This housing holds a wiper motor's can, leads, worm drive and output shaft, and clamps to the wiper frame. Heights are from the cover's joint face, distances from the output axis.
- Output shaft: two bushes, 15 mm outside and 12 mm long, between heights 23 and 57. The crank sweeps at 64.
- Wheel: 85.7 mm across, heights 10 to 22.
- Motor axis: height 16, 46.5 mm to the rear. Leftward along it: a 28 x 8 mm ball bearing ending at 49 mm, held against the thrust by a plate on two M3 screws, 26.3 mm to the front and rear of the motor axis, then a 64 mm steel can, which may be pierced. Rightward: a 10 mm bush from 19.5 to 25.5 mm, then an M8 thrust screw, set from outside.
- Frame: a 25 mm tube parallel to the motor, height 41.5, 25.5 mm to the front. Four M6 strap screws on 80 x 37 mm, centred on it; seats at height 47, thread 10 mm or more.

Worst jam: 42 N·m at the crank and 1,000 N of thrust toward the can. Spray, -30 to 80 °C. 500,000 a year.

One piece has to hold two crossing axes and the frame tube in line, so I die-cast it in A380 and bore the bearing seats afterwards. At this volume the die also forms the ribs, saddles and screw pilots.

Side walls are 3 mm and the deck 2.5 mm, with 1 degree of draft outside and 2 degrees in the gear room. The tower tapers from 24 to 22 mm, which leaves 3.5 mm round the 15 mm bore at its top. Seven ribs brace it against the rods' pull. Two saddles take the tube, and four bosses carry M6 threads 11 mm deep.

The can enters a collar with a 64 mm bore and a 2 mm wall. Four 15 mm lengths of that wall are staked 1 mm into windows in the can, which needs no flange or screws. The bearing seat opens toward the can, so the armature goes in from there. A thin wall shuts the motor leads off from the gears.

The model, in CadQuery:

```python
"""Gear housing. The output axis is the z axis, x runs to the right and y to the rear.
The cover's joint face is at z = 18, so z is 18 mm more than the brief's heights."""

import cadquery as cq
from math import asin, cos, degrees, pi, radians, sqrt, tan

MODULE = 1.25
TEETH = 66
WORM_D = 9.4
HOT_ROOM = 0.15  # on the centre distance, for the wheel to grow when hot
HELIX = degrees(asin(MODULE / WORM_D))
LEAD = pi * MODULE / cos(radians(HELIX))
WHEEL_D = TEETH * LEAD / pi
WORM_R = WORM_D / 2 + MODULE
WHEEL_R = WHEEL_D / 2 + MODULE
AXIS_Y, AXIS_Z = (WHEEL_D + WORM_D) / 2 + HOT_ROOM, 34
MOTOR = cq.Plane((0, AXIS_Y, AXIS_Z), (0, -1, 0), (-1, 0, 0))
RIM_Z, LEDGE_Z, EAR_Z, DECK_Z, BOSS_Z, TOWER_Z = 18, 31, 36, 44, 65, 77
HALF, FRONT, LEDGE, RIGHT, REAR = 48.5, -51, 1.5, 27, 81
DRAFT, EDGE_R, TOWER_FOOT, TOWER_TOP = 1, 4, 12, 11
WALL, DECK, CORE_DRAFT = 3, 2.5, 2
BOSSES = [(x, y) for x in (-40, 40) for y in (-7, -44)]
MOUNT_D, MOUNT_DRILL, MOUNT_SINK, MOUNT_DEPTH, MOUNT_DRILLED = 6, 5, 6.6, 11, 14  # M6 x 1; the tube's clamp is a formed strap that seats on the bosses
TUBE_D, TUBE_Y, TUBE_Z, SADDLE_X, SADDLE_Z, SADDLE_W = 25, -25.5, 59.5, 39.5, 56.5, 5.4  # saddles for a 25 mm frame tube
RIB_Z, SIDE_RIBS, REAR_RIBS, FRONT_RIBS = 75, (0, 180), (57, 123), (234, 270, 306)
POCKETS, POCKET_DEPTH = [(-4, 65.5, 7, 14), (6.5, 56.3, 13.5, 5)], 8
PAD_X, PAD_W, DATE_AT, DATE_D, ARROW_Y, ARROW_L, ARROW_HALF, RELIEF = 10, 23, (17, 71.5), 10, -33.5, 8.5, 4.6, 0.5
STEP_R, STEP_FROM, STEP_ARC, SEAM_X, SEAM_FROM, SEAM_TO = 53.5, 66, 46, 19.5, 49, 62.5
EAR_R, EARS = 4.8, [(-50, 0), (46, -43), (28, 75)]
COVER_SCREWS = EARS + [(-30, -47.5), (42.5, 26), (-33, 77)]
TOWER_BORE, THRUST_Z, LEAD_IN = 15, 41, 0.5
PILOT_MOUTH, PILOT_END, PILOT_DEPTH = 3.1, 2.8, 8.5  # cored for ST3.5 screws in light metal
PARTITION_Y, PARTITION_T = 55, 1.8  # shuts the leads' room off from the gears
COLLAR_D, COLLAR_BACK, COLLAR_MOUTH = 68, 46.5, 56.5
FAIRING = [(47, 15.5, 77, 65.5), (38, 17.5, 78, 61), (28, 19.5, 78.5, 54.5), (18, 21.5, 78.5, 48.5), (9, 23, 78, 45), (2, 24, 77, 43.3)]  # distance left of the output axis, then y from, y to and top z
STAKE_AT, STAKE_L, STAKE_W, STAKE_DEPTH, KEY_W, KEY_DEPTH = 53, 15, 3, 1, 21, 3
FLOOR = 49
SHOULDER_D = 24
BEARING_D = 28
BEARING_W = 8
BEARING_AT = FLOOR - BEARING_W
TIP_BORE, TIP_FROM, TIP_TO, TIP_END, PLUG_D = 10, -19.5, -25.5, -36.5, 8  # tip bush and M8 thrust screw
PLATE_SCREWS = [(26.3, 0), (-26.3, 0)]
SCREW_D = 3
SCREW_DRILL = 2.5
SCREW_TAPPED = 6.5
SCREW_DRILLED = 7.5
WIRE_AT, WIRE_D, WIRE_DEPTH = (-20, -8.5), 8, 8
CAN_D = 64
WORM_HALF = 13
COVER_LEFT = 0.8 - COLLAR_BACK


def rounded(corners, plane="XY", origin=(0, 0, 0)):
    """A polygon, ready to extrude or revolve; a corner's third number is its radius."""
    work = cq.Workplane(plane, origin=origin)
    wire = cq.Wire.makePolygon([cq.Vector(c[0], c[1], 0) for c in corners], close=True)
    for x, y, r in (c for c in corners if len(c) == 3 and c[2]):
        corner = min(wire.Vertices(), key=lambda v: (v.Center() - cq.Vector(x, y, 0)).Length)
        wire = wire.fillet2D(r, [corner])
    return work.newObject([wire.moved(cq.Location(work.plane))]).toPending()


def turned(corners, arc=360):
    """A profile of (r, z) corners, revolved about z."""
    return rounded(corners, "XZ").revolve(arc, (0, 0, 0), (0, 1, 0))


def bore(d, z0, z1, at=((0, 0),), plane="XY"):
    """Cylinders of diameter d, from z0 to z1 of the plane."""
    return cq.Workplane(plane).workplane(offset=z0).pushPoints(list(at)).circle(d / 2).extrude(z1 - z0)


def sink(d, z, way=-1):
    """A 90 degree countersink of diameter d in the face at z."""
    return turned([(0, z), (d / 2, z), (0, z + way * d / 2)])


def copies(shape, points):
    return cq.Workplane("XY").pushPoints(points).eachpoint(lambda loc: shape.val().moved(loc))


def on_motor(shape):
    """Moves a shape from the z axis to the motor's axis."""
    return cq.Workplane(obj=shape.val().moved(cq.Location(MOTOR)))


def spun(shape, angle):
    return shape.rotate((0, 0, 0), (0, 0, 1), angle)


def beyond(origin, normal):
    """The space on the normal's side of a plane."""
    return cq.Workplane(cq.Plane(origin, (0, 1, 0), normal)).rect(300, 300).extrude(100)


def rim():
    return cq.Workplane("XY", origin=(0, 0, RIM_Z))


def outline(left, front, corner=5):
    """The gearbox in plan, at its rim."""
    return rounded(
        [(-HALF, front, 8), (HALF, front, 8), (HALF, 19, 8), (RIGHT, 43, 6), (RIGHT, REAR, 6), (left, REAR, corner), (left, 17, 8), (-HALF, 10, 8)],
        origin=(0, 0, RIM_Z),
    )


def rib(profile, thick, round_top=0.0):
    """A drafted rib along x, blended into the deck."""
    top = max(c[1] for c in profile) + 1
    half = [(thick / 2 + 1.5, DECK_Z - 1), (thick / 2 + 1.5, DECK_Z), (thick / 2, DECK_Z, 1.2), (thick / 2 - (top - DECK_Z) * tan(radians(DRAFT)), top)]
    section = half + [(-y, *rest) for y, *rest in half[::-1]]
    part = rounded(section, "YZ", (-60, 0, 0)).extrude(120)
    part = part.intersect(rounded(profile, "XZ", (0, thick + 2, 0)).extrude(2 * (thick + 2)))
    if round_top:
        part = part.edges().filter(lambda e: e.Center().z > DECK_Z + 2 and e.BoundingBox().xlen > 0.1).fillet(round_top)
    return part


def fairing(inset=0.0):
    """The swell that blends the round motor into the deck."""
    foot = DECK_Z - 3 - inset
    sections = [
        cq.Workplane("YZ", origin=(-at, 0, 0))
        .moveTo(y0 + inset, foot)
        .threePointArc(((y0 + y1) / 2, top - 1.1 * inset), (y1 - inset, foot))
        .close()
        .val()
        for at, y0, y1, top in FAIRING
    ]
    return cq.Workplane(obj=cq.Solid.makeLoft(sections))


def hanger(r, face, way):
    """A bearing boss that hangs from the roof of the gear room, drafted for the core."""
    return (
        cq.Workplane(MOTOR)
        .workplane(offset=face - 2 * way)
        .moveTo(-r, 0)
        .threePointArc((0, -r), (r, 0))
        .lineTo(r + 1.2, 32)
        .lineTo(-r - 1.2, 32)
        .close()
        .extrude(16 * way)
        .intersect(beyond((-face, AXIS_Y, AXIS_Z), (-way, 0, tan(radians(CORE_DRAFT)))))
    )


def collar_notch():
    return (
        cq.Workplane(MOTOR)
        .workplane(offset=COLLAR_MOUTH)
        .center(COLLAR_D / 2, 0)
        .rect(12, KEY_W)
        .extrude(-KEY_DEPTH, taper=10)
    )


def bearing_pocket():
    """Cores the metal over the bearing."""
    half, inner, outer = BEARING_D / 2, BEARING_D / 2 + 2.5, 25.5
    y0, y1 = sqrt(inner**2 - half**2), sqrt(outer**2 - half**2)
    wire = (
        cq.Workplane(MOTOR)
        .workplane(offset=FLOOR + 1)
        .moveTo(-half, y0)
        .threePointArc((0, inner), (half, y0))
        .lineTo(half, y1)
        .threePointArc((0, outer), (-half, y1))
        .close()
        .val()
    )
    wire = wire.fillet2D(2, wire.Vertices())
    return cq.Workplane(MOTOR).newObject([wire]).toPending().extrude(BEARING_AT - FLOOR - 0.5, taper=4)


def gear_room():
    roof = DECK_Z - DECK
    room = outline(COVER_LEFT, FRONT).offset2D(-WALL).extrude(roof - RIM_Z, taper=CORE_DRAFT)
    room = room.faces(">Z").edges().fillet(0.6)
    room = room.union(fairing(WALL).intersect(beyond((5 - COLLAR_BACK, 0, roof), (1, 0, -tan(radians(CORE_DRAFT))))))
    room = room.union(copies(turned([(0, roof - 3), (3.25, roof - 3), (2.7, roof + 6, 1.5), (0, roof + 6)]), BOSSES))
    room = room.cut(rim().pushPoints(COVER_SCREWS).circle(EAR_R).extrude(40, taper=-CORE_DRAFT))
    room = room.cut(rim().pushPoints([(-43.8, AXIS_Y - x) for x, _ in PLATE_SCREWS]).circle(3.2).extrude(40, taper=-CORE_DRAFT))
    room = room.cut(rim().center(0, PARTITION_Y).rect(2 * HALF, PARTITION_T).extrude(50, taper=-1.5))
    for x, y, w, h in POCKETS:
        # the metal round a pocket reaches at least to the partition
        half, front, back = (w + 3) / 2, y - (h + 3) / 2, y + (h + 3) / 2
        r = 3 if front < PARTITION_Y else 0
        front = min(front, PARTITION_Y)
        block = rounded(
            [(x - half, front, r), (x + half, front, r), (x + half, back, 3), (x - half, back, 3)],
            origin=(0, 0, DECK_Z - POCKET_DEPTH - 2),
        )
        room = room.cut(block.extrude(16, taper=-CORE_DRAFT))
    room = room.cut(hanger(BEARING_D / 2 + 2.5, BEARING_AT - 2.5, 1))
    room = room.cut(hanger(TIP_BORE / 2 + 2.5, TIP_FROM + 0.5, -1))
    room = room.union(bore(2 * WORM_R + 1.2, TIP_FROM + 3, WORM_HALF, plane=MOTOR))
    room = room.union(turned([(0, RIM_Z), (WHEEL_R + 1.4, RIM_Z), (WHEEL_R + 0.6, roof - 0.7), (0, roof - 0.7)]))
    return room.cut(turned([(0, THRUST_Z), (11, THRUST_Z), (12, DECK_Z), (0, DECK_Z)]))


def housing_body():
    """The casting, without its bores."""
    low = DECK_Z - 1
    part = outline(-1 - COLLAR_BACK, FRONT, 0).extrude(DECK_Z - RIM_Z, taper=DRAFT)
    part = part.faces(">Z").edges().fillet(EDGE_R)
    part = part.union(fairing())
    part = part.union(rim().center(0, FRONT - LEDGE + 8).slot2D(2 * HALF - 0.4, 16).extrude(LEDGE_Z - RIM_Z, taper=DRAFT))
    part = part.union(rim().pushPoints(EARS + [COVER_SCREWS[4]]).circle(EAR_R).extrude(EAR_Z - RIM_Z, taper=DRAFT))
    part = part.union(
        cq.Workplane("XY", origin=(PAD_X, REAR - 1, RIM_Z))
        .rect(PAD_W - 4, 2)
        .offset2D(2)
        .extrude(DECK_Z - 3.5 - RIM_Z, taper=DRAFT)
    )
    part = part.union(on_motor(turned([(0, COLLAR_BACK - 1), (COLLAR_D / 2, COLLAR_BACK), (COLLAR_D / 2 - 0.15, COLLAR_MOUTH), (0, COLLAR_MOUTH)])))
    part = part.union(on_motor(turned([(0, TIP_END), (6.8, TIP_END, 0.8), (7.1, -22), (0, -22)])))  # thrust screw boss

    # tower, mounting bosses, saddles and ribs
    part = part.union(turned([(0, low), (15, low), (15, DECK_Z), (TOWER_FOOT, DECK_Z, 2), (TOWER_TOP, TOWER_Z), (0, TOWER_Z)]))
    boss = turned([(0, RIM_Z), (7.9, RIM_Z), (7.45, DECK_Z, 10), (6, SADDLE_Z, 10), (5.75, BOSS_Z, 0.4), (0, BOSS_Z)])
    part = part.union(copies(boss, BOSSES))
    saddle = spun(rib([(-16, low), (16, low), (16, SADDLE_Z), (-16, SADDLE_Z)], SADDLE_W), 90)
    for x in (-SADDLE_X, SADDLE_X):
        part = part.union(saddle.translate((x, TUBE_Y, 0)))
    part = part.cut(cq.Workplane("YZ", origin=(-HALF, TUBE_Y, TUBE_Z)).circle(TUBE_D / 2).extrude(2 * HALF))
    side_rib = rib([(9, low), (42, low), (38, 51.5, 3), (9, RIB_Z)], 4.4, 1.2)
    rear_rib = rib([(9, low), (44, low), (42, 51.5, 3), (9, RIB_Z)], 4, 1.2)
    front_rib = rib([(9, low), (22, low), (13, 51, 20), (11.8, 64), (9, 65)], 2, 0.5)
    for shape, angles in ((side_rib, SIDE_RIBS), (rear_rib, REAR_RIBS), (front_rib, FRONT_RIBS)):
        for a in angles:
            part = part.union(spun(shape, a))
    boss_rib = rib([(0, low), (23, low), (0, 61)], 3, 1)
    for x, y in BOSSES[1::2]:
        part = part.union(spun(boss_rib, 180 if x > 0 else 0).translate((x, y, 0)))

    # park arrow, date insert, the step round the wheel's chamber, the die's seam, and pockets
    arrow = (
        cq.Workplane("XY", origin=(0, ARROW_Y, DECK_Z))
        .polyline([(0, 0), (-ARROW_HALF, -ARROW_L), (ARROW_HALF, -ARROW_L)])
        .close()
        .extrude(RELIEF)
    )
    part = part.union(arrow.cut(arrow.translate((0, -1.6, 0))))
    part = part.union(cq.Workplane("XY", origin=(*DATE_AT, DECK_Z)).circle(DATE_D / 2).rect(1, DATE_D - 2).extrude(RELIEF))
    step = turned([(STEP_R - 9, low), (STEP_R + 0.8, low), (STEP_R, DECK_Z + 0.8), (STEP_R - 9, DECK_Z - 0.1)], STEP_ARC)
    part = part.union(spun(step, STEP_FROM))
    part = part.union(
        cq.Workplane("XZ", origin=(SEAM_X, SEAM_TO, low))
        .polyline([(-2, 0), (2, 0), (0, 1 + RELIEF)])
        .close()
        .extrude(SEAM_TO - SEAM_FROM)
    )
    for x, y, w, h in POCKETS:
        part = part.cut(
            cq.Workplane("XY", origin=(x, y, DECK_Z + 4))
            .rect(w + 0.4 - 4, h + 0.4 - 4)
            .offset2D(2)
            .extrude(-POCKET_DEPTH - 4, taper=3)
        )
    part = part.cut(gear_room())
    # cored pilot holes
    pilot = turned([(0, RIM_Z), (PILOT_MOUTH / 2, RIM_Z), (PILOT_END / 2, RIM_Z + PILOT_DEPTH), (0, RIM_Z + PILOT_DEPTH)])
    part = part.cut(copies(pilot, COVER_SCREWS))
    part = part.cut(sink(TOWER_BORE + 2 * LEAD_IN, THRUST_Z, 1))  # leads the lower bush in
    part = part.cut(collar_notch())
    return part.cut(bearing_pocket())


def housing_machined():
    """The housing before it is staked."""
    part = housing_body()
    part = part.cut(bore(TOWER_BORE, THRUST_Z - 1, TOWER_Z))
    part = part.cut(sink(TOWER_BORE + 2 * LEAD_IN, TOWER_Z))
    part = part.cut(copies(sink(MOUNT_SINK, BOSS_Z), BOSSES))
    part = part.cut(bore(MOUNT_D, BOSS_Z - MOUNT_DEPTH, BOSS_Z, BOSSES))
    part = part.cut(bore(MOUNT_DRILL, BOSS_Z - MOUNT_DRILLED, BOSS_Z, BOSSES))
    for d, z0, z1 in [(CAN_D, FLOOR, COLLAR_MOUTH), (BEARING_D, BEARING_AT, FLOOR), (SHOULDER_D, BEARING_AT - 3.2, FLOOR),
                      (TIP_BORE, TIP_TO + 0.5, TIP_FROM + 2), (TIP_BORE - 0.2, TIP_TO, TIP_FROM), (PLUG_D, TIP_END, TIP_TO)]:
        part = part.cut(bore(d, z0, z1, plane=MOTOR))
    mouth = turned([(0, COLLAR_MOUTH - LEAD_IN), (CAN_D / 2, COLLAR_MOUTH - LEAD_IN), (CAN_D / 2 + LEAD_IN, COLLAR_MOUTH), (0, COLLAR_MOUTH)])
    part = part.cut(on_motor(mouth))
    part = part.cut(bore(WIRE_D, FLOOR - WIRE_DEPTH, FLOOR, [WIRE_AT], MOTOR))
    for d, depth in ((SCREW_D, SCREW_TAPPED), (SCREW_DRILL, SCREW_DRILLED)):
        part = part.cut(bore(d, FLOOR - depth, FLOOR, PLATE_SCREWS, MOTOR))
    return part


def stakes(inside, outside):
    blocks = (
        cq.Workplane(MOTOR)
        .workplane(offset=STAKE_AT)
        .polarArray(CAN_D / 2, 45, 360, 4)
        .box(10, STAKE_L, STAKE_W)
    )
    ring = (
        cq.Workplane(MOTOR)
        .workplane(offset=FLOOR)
        .circle(outside / 2)
        .circle(inside / 2)
        .extrude(COLLAR_MOUTH - FLOOR)
    )
    return ring.intersect(blocks)


result = (
    housing_machined()
    .cut(stakes(COLLAR_D - 0.2 - 2 * STAKE_DEPTH, COLLAR_D + 1))
    .union(stakes(CAN_D - 2 * STAKE_DEPTH, CAN_D + 1))
)
```
